This part closes one side and half the sloping back of a small valve drive. Measure x forward from the housing's rear face, z up from the unit's foot, and depth inward from the unit's side.

- Housing: M3 threads at (5.7, 79) and (5.7, 25), in recesses 4 deep that end at x 11.5 and 11.2. The lower recess is 11 high.
- Bottom cover: floor at z 7; M3 nut at (-94.4, 12.5) behind a face 5 deep.
- Opposite half: its back flange falls rearward at 40°. The underside passes through (-54.8, 84.9) and ends 19.3 from this side. Close the back beneath it, as far as x -100, where the unit ends.
- Motor: x 0 to -60, z 30.35 to 72.65, flank only 1.1 deep, long edges chamfered by 4.2 or more.
- Instrument fixings: M3 threads at (-28, 79) and (-92.1, 40.2).
- Pan heads 2.4 high, plus a 1 mm washer at the rear, stay within the side.
- Load: 50 N forward at the rear screw. Indoors; 800 a year.

The motor's flank lies 1.1 deep, so a 1.5 mm sheet can't pass over it. I cut a window that runs out at the front and leaves two straps. Laser-cut and bent DC01, zinc plated, suits 800 a year without press tools.

Each strap ends in a tab stepped in by 2.5, which seats in its 4 mm recess and sinks a 2.4 head by 0.1. The rear tab steps in by 3.5 to hide head and washer. A 1.6 slit frees it from the side so that it can bend.

The sloping flange lies 0.3 under the opposite one and laps it by 6, so the back closes without a matched edge. That lower slope comes close to the window's upper rear corner. A radius of 4 there would break through the edge; 12 leaves about 3 mm of steel. The fixing holes are 4.2, for clinch nuts, because 1.5 mm of sheet holds too little thread.

The part in FreeCAD (millimetres):

```python
"""Far frame; the near one is the opposite half.

It lies on its outer face: x and y are the product's x and z, and z is the depth inward.
"""

import FreeCAD as App
import Part
from FreeCAD import Vector
from math import cos, dist, radians, sin, tan

DEPTH = 139.4
WIDTH = 44.5
CLEAR = {2.5: 2.9, 3: 3.4}
HOUSING_L = 38
PAD_H = 1.4  # raised front that stands in the host's panel
FRONT_X = HOUSING_L + PAD_H
FOOT_H = 7
RECESS_DEEP = 4
TAB_SCREW_X = 5.7
UPPER_TAB_Z = 79
LOWER_TAB_Z = 25
SHEET = 1.5
BEND_R = 1.2
BEND_OUT = BEND_R + SHEET
CLINCH_HOLE = 4.2
JOGGLE = RECESS_DEEP - SHEET  # the tabs step in at 45 degrees
FRAME_TOP = 84
UPPER_TAB_W = 10
UPPER_TAB_END = 11
UPPER_TAB_R = 3
LOWER_TAB_W = 9
LOWER_TAB_END = 10.5
LOWER_TAB_R = 4.2
TABS = ((UPPER_TAB_Z, UPPER_TAB_W, UPPER_TAB_END, UPPER_TAB_R), (LOWER_TAB_Z, LOWER_TAB_W, LOWER_TAB_END, LOWER_TAB_R))
FRONT_JOGGLE_X = -1.5
TAB_ROOT = FRONT_JOGGLE_X - SHEET
STRAP_END_X = -4.3
WINDOW_X = -66
WINDOW_Z = (LOWER_TAB_Z + LOWER_TAB_W / 2, UPPER_TAB_Z - UPPER_TAB_W / 2)
WINDOW_R = 4
FAR_WINDOW_R = 12  # its upper corner keeps clear of the sunk slope
SLIT_X = -88.3
SLIT_W = 1.6
SLIT_Z = 23.5
REAR_JOGGLE_Z = 21
REAR_JOGGLE = 3.5  # sinks the screw and its washer under the frame's side
REAR_TAB_ROOT = REAR_JOGGLE_Z + SHEET
REAR_TAB_Z = 8
REAR_TAB_R = 2.5
REAR_SCREW = (-94.4, 12.5)
SLOPE = 40
SLOPE_X = -54  # where the line of the near half's sloping bend meets the top edge
SLOPE_START = 1.2  # of the flanges, down the slope
SLOPE_SWEEP = 2  # their lower ends run out so much further at the free edge
REAR_X = round(FRONT_X - DEPTH + BEND_OUT * sin(radians(SLOPE)), 1)  # the slope's lower corner ends the envelope
LAP = 6  # the far half's flange lies under the near one's
FAR_SUNK = SHEET + 0.3
FRAME_NUTS = ((-28, UPPER_TAB_Z), (-92.1, 40.2))
X, Y, Z = Vector(1, 0, 0), Vector(0, 1, 0), Vector(0, 0, 1)


def slope_point(down, out=0):
    """x and z of a point down the slope, and outward from where the near half's bend begins."""
    c, s = cos(radians(SLOPE)), sin(radians(SLOPE))
    return SLOPE_X - down * c - out * s, FRAME_TOP - down * s + out * c


def polar(r, angle):
    return r * cos(radians(angle)), r * sin(radians(angle))


def strip(*points):
    """The section of bent sheet whose middle runs through the points."""
    middle = [Vector(x, y, 0) for x, y in points]
    radius = BEND_R + SHEET / 2
    sides, ends = [], []
    for offset in (SHEET / 2, -SHEET / 2):
        edges = []
        first = last = middle[0] + Z.cross((middle[1] - middle[0]).normalize()) * offset
        for before, corner, after in zip(middle, middle[1:], middle[2:]):
            u, v = (corner - before).normalize(), (after - corner).normalize()
            half_turn = u.getAngle(v) / 2
            reach = radius * tan(half_turn)
            centre = corner + (v - u).normalize() * (radius / cos(half_turn))
            bend = radius - offset if u.cross(v).z > 0 else radius + offset
            start = corner - u * reach + Z.cross(u) * offset
            end = corner + v * reach + Z.cross(v) * offset
            edges.append(Part.LineSegment(last, start).toShape())
            edges.append(Part.Arc(start, centre + (u - v).normalize() * bend, end).toShape())
            last = end
        end = middle[-1] + Z.cross((middle[-1] - middle[-2]).normalize()) * offset
        edges.append(Part.LineSegment(last, end).toShape())
        sides.append(edges)
        ends.append((first, end))
    left, right = sides
    far_end = Part.LineSegment(ends[0][1], ends[1][1]).toShape()
    near_end = Part.LineSegment(ends[1][0], ends[0][0]).toShape()
    return Part.Face(Part.Wire(left + [far_end] + right[::-1] + [near_end]))


def slope_ends(sunk):
    """Where a half's sloping bend begins and ends. sunk: how far it lies under the near half's."""
    return slope_point(SLOPE_START, -sunk), slope_point((SLOPE_X - REAR_X + sunk * sin(radians(SLOPE))) / cos(radians(SLOPE)) - SLOPE_SWEEP, -sunk)


def frame_side(sunk, window_r):
    """The flat side of a frame half; x and y are the product's x and z."""
    top, bottom = slope_ends(sunk)
    slit, notch = SLIT_X - SLIT_W, WINDOW_Z[0] - LOWER_TAB_W
    points = [top, (REAR_X, bottom[1] - SLOPE_SWEEP * sin(radians(SLOPE))), (REAR_X, REAR_TAB_ROOT), (slit, REAR_TAB_ROOT), (slit, SLIT_Z), (SLIT_X, SLIT_Z), (SLIT_X, FOOT_H), (STRAP_END_X, FOOT_H),
              (STRAP_END_X, notch), (TAB_ROOT, notch), (TAB_ROOT, FRAME_TOP), (top[0] + 0.5, FRAME_TOP), top]
    side = Part.Face(Part.makePolygon([Vector(x, y, 0) for x, y in points])).extrude(Z * SHEET)
    window = Part.makeBox(-WINDOW_X, WINDOW_Z[1] - WINDOW_Z[0], SHEET, Vector(WINDOW_X, WINDOW_Z[0], 0))
    for y, radius in ((WINDOW_Z[0], WINDOW_R), (WINDOW_Z[1], window_r)):
        corner = Vector(WINDOW_X, y, SHEET / 2)
        window = window.makeFillet(radius, [e for e in window.Edges if e.CenterOfMass.distanceToPoint(corner) < 0.01])
    side = side.cut(window)
    for x, y in FRAME_NUTS:
        side = side.cut(Part.makeCylinder(CLINCH_HOLE / 2, SHEET, Vector(x, y, 0)))
    return side


sunk = FAR_SUNK
window_r = FAR_WINDOW_R

mid, slit, (top, bottom) = SHEET / 2, SLIT_X - SLIT_W, slope_ends(sunk)
half = frame_side(sunk, window_r)

# Two joggled tabs in front
for z, width, end, radius in TABS:
    section = strip((TAB_ROOT, mid), (FRONT_JOGGLE_X, mid), (FRONT_JOGGLE_X + JOGGLE, mid + JOGGLE), (end, mid + JOGGLE))
    section.Placement = App.Placement(Vector(0, z - width / 2, 0), App.Rotation(X, 90))
    tab = section.extrude(Y * width)
    tab = tab.makeFillet(radius, [e for e in tab.Edges if e.BoundBox.XMin > end - 0.01 and e.BoundBox.ZLength > SHEET / 2])
    half = half.fuse(tab)

# One at the lower rear corner
section = strip((REAR_TAB_ROOT, mid), (REAR_JOGGLE_Z, mid), (REAR_JOGGLE_Z - REAR_JOGGLE, mid + REAR_JOGGLE), (REAR_TAB_Z, mid + REAR_JOGGLE))
section.Placement = App.Placement(Vector(REAR_X, 0, 0), App.Rotation(Y, Z, X))
tab = section.extrude(X * (slit - REAR_X))
tab = tab.makeFillet(REAR_TAB_R, [e for e in tab.Edges if e.BoundBox.YMax < REAR_TAB_Z + 0.01 and e.BoundBox.ZLength > SHEET / 2])
half = half.fuse(tab).removeSplitter()
for x, y in ((TAB_SCREW_X, UPPER_TAB_Z), (TAB_SCREW_X, LOWER_TAB_Z), REAR_SCREW):
    half = half.cut(Part.makeCylinder(CLEAR[3] / 2, REAR_JOGGLE + SHEET, Vector(x, y, 0)))

# Sloping back
outward, uphill = Vector(*polar(1, 90 + SLOPE), 0), Vector(*polar(1, SLOPE), 0)
origin = Vector(*bottom, 0)
section = strip((-0.1, mid), (BEND_R + mid, mid), (BEND_R + mid, (WIDTH + LAP) / 2))
section.Placement = App.Placement(origin, App.Rotation(outward, Z, uphill))
flange = section.extrude(uphill * dist(top, bottom))
inner = origin + outward * BEND_R
free_edge = inner + Z * ((WIDTH + LAP) / 2)
root = inner + Z * BEND_OUT
sweep = Part.Face(Part.makePolygon([root, free_edge - uphill * SLOPE_SWEEP, free_edge, root])).extrude(outward * SHEET)
half = half.fuse(flange.fuse(sweep).removeSplitter()).removeSplitter()

result = half
Part.show(result)
```
